Above the air opening at each end of a generator housing, a beam joins the two corner posts and carries the roof's edge. The posts' facing sides are 2,680 mm apart and their outer faces are flush with the beam's. The 3 mm roof sheet lies on top and brings snow of 1.5 kN/m² from a strip 370 mm wide. A louvre frame lines the opening below and laps 40 mm over the outer face. When the machinery is exchanged, it rolls out underneath with its top 177 mm below the roof sheet's underside. Outdoors; 80 a year.

Depth is the limit here: 177 mm are free above the rolling machinery. A square hollow section of 120 × 120 × 5 mm in S235 leaves 57 mm of that as clearance.

Snow gives 0.56 N/mm, which bends the beam with 0.56 × 2,680² / 8 = 0.5 kNm. Over a section modulus of about 81 cm³ that is 6 MPa, so strength does not set the size. The flat outer face begins above the 10 mm corner radius and so seats 30 mm of the louvre's 40 mm lap, which is enough for a cover strip, and the flat top takes the roof's weld.

The piece is a plain sawn length of 2,680 mm, welded between the posts. It has no holes, so the closed section stays dry inside once its ends are welded shut.

CAD program (CadQuery, mm):

```python
"""End header."""

import cadquery as cq

WIDTH = 3000
HALF = WIDTH / 2
POST = (160, 160, 6)
HEADER = (120, 120, 5)
OPENING_Y = HALF - POST[1]


def member(section, length):
    """A sawn length of a section."""
    w, h, wall = section
    bore = (
        cq.Workplane("XY")
        .box(w - 2 * wall, length, h - 2 * wall)
        .edges("|Y")
        .fillet(wall)
    )
    return (
        cq.Workplane("XY")
        .box(w, length, h)
        .edges("|Y")
        .fillet(2 * wall)
        .cut(bore)
    )


result = member(HEADER, 2 * OPENING_Y)
```
